- Sits on a small servo motor's shaft and drives the first wheel of the train.
- Datum: the motor's front face. Shaft Ø1.50, ending at 2.45 mm; the motor's Ø4 nose reaches 0.8 mm.
- Mating wheel: aluminium, 50 teeth, module 0.3, 20°, shift -0.35, centre 9.0 mm away, from 1.2 to 2.2 mm. Ratio 5:1.
- Motor and pinion are inserted together through a Ø4.2 well, closed at 2.7 mm.
- 24,000 rpm free; 12 mN m at stall, in both directions.
- No room for a screw or a key on the shaft.
- 3,000 a year, greased.

The ratio leaves 10 teeth of module 0.3. Cut plainly, so few teeth are deeply undercut; a shift of +0.35 removes most of that and matches the wheel. The tips reach 3.8 mm and pass the well with 0.2 mm all round.

Tooth force is only 12 mN m / 1.5 mm = 8.0 N, so brass is strong enough. It also suits the fixing, a press fit: a 1.48 mm bore on the 1.50 mm shaft stretches the thin ring by about 1.3%, which ductile brass takes by yielding slightly. At the tooth roots 0.49 mm of wall remains.

The pinion is 1.5 mm long and ends flush with the shaft. It overlaps the wheel by 0.25 mm at each side, so small height errors cost no tooth width, and clears the motor's nose by 0.15 mm. It is turned and drilled, its bore sized with a round broach, then hobbed.

The part in build123d (millimetres):

```python
"""Motor pinion. Heights count from its underside, 0.95 mm above the motor's front face."""

import math
from typing import NamedTuple
from build123d import *

class Teeth(NamedTuple):
    """An involute gear's data. backlash is what its teeth are thinned by."""
    count: int
    module: float
    shift: float
    backlash: float = 0.02
    angle: float = 20

    @property
    def pitch_d(self):
        return self.module * self.count

    @property
    def tip_d(self):
        return self.pitch_d + 2 * self.module * (1 + self.shift)

    @property
    def root_d(self):
        return self.pitch_d - 2 * self.module * (1.25 - self.shift)


MOTOR_PINION = Teeth(10, 0.3, 0.35)
ROOT_ROUND = 0.3  # height of the rounded root, in modules
MOTOR_PINION_BORE = 1.48
MOTOR_PINION_LENGTH = 1.5


def level(z):
    return Plane.XY.offset(z)


def polar(radius, angle):
    return radius * math.cos(math.radians(angle)), radius * math.sin(math.radians(angle))


def toothed(z, teeth, outside=None, play=0):
    """Involute teeth, one of them on +x. outside cuts their tips down, play grows flanks and roots."""
    angle = math.radians(teeth.angle)
    base, root, tip = teeth.pitch_d / 2 * math.cos(angle), teeth.root_d / 2 + play, (outside or teeth.tip_d) / 2
    thickness = teeth.module * (math.pi / 2 + 2 * teeth.shift * math.tan(angle)) - teeth.backlash + 2 * play
    involute = lambda a: math.tan(a) - a
    half = lambda r: math.degrees(thickness / teeth.pitch_d + involute(angle) - involute(math.acos(min(base / r, 1))))
    foot, pitch = root + ROOT_ROUND * teeth.module, 360 / teeth.count
    start = max(base, foot)
    radii = (start, start + 0.4 * (tip - start), tip)
    edges = []
    for k in range(teeth.count):
        at = k * pitch
        for side in (-1, 1):
            edges.append(Edge.make_three_point_arc(*(polar(r, at + side * half(r)) for r in radii)))
            if start > foot:
                edges.append(Edge.make_line(polar(foot, at + side * half(start)), polar(start, at + side * half(start))))
        edges.append(Edge.make_three_point_arc(*(polar(tip, at + side * half(tip)) for side in (-1, 0, 1))))
        edges.append(Edge.make_three_point_arc(polar(foot, at + half(start)), polar(root, at + pitch / 2), polar(foot, at + pitch - half(start))))
    return level(z) * Face(Wire(edges))


with BuildPart() as pinion:
    extrude(toothed(0, MOTOR_PINION), MOTOR_PINION_LENGTH)
    Hole(MOTOR_PINION_BORE / 2)

result = pinion.part
```
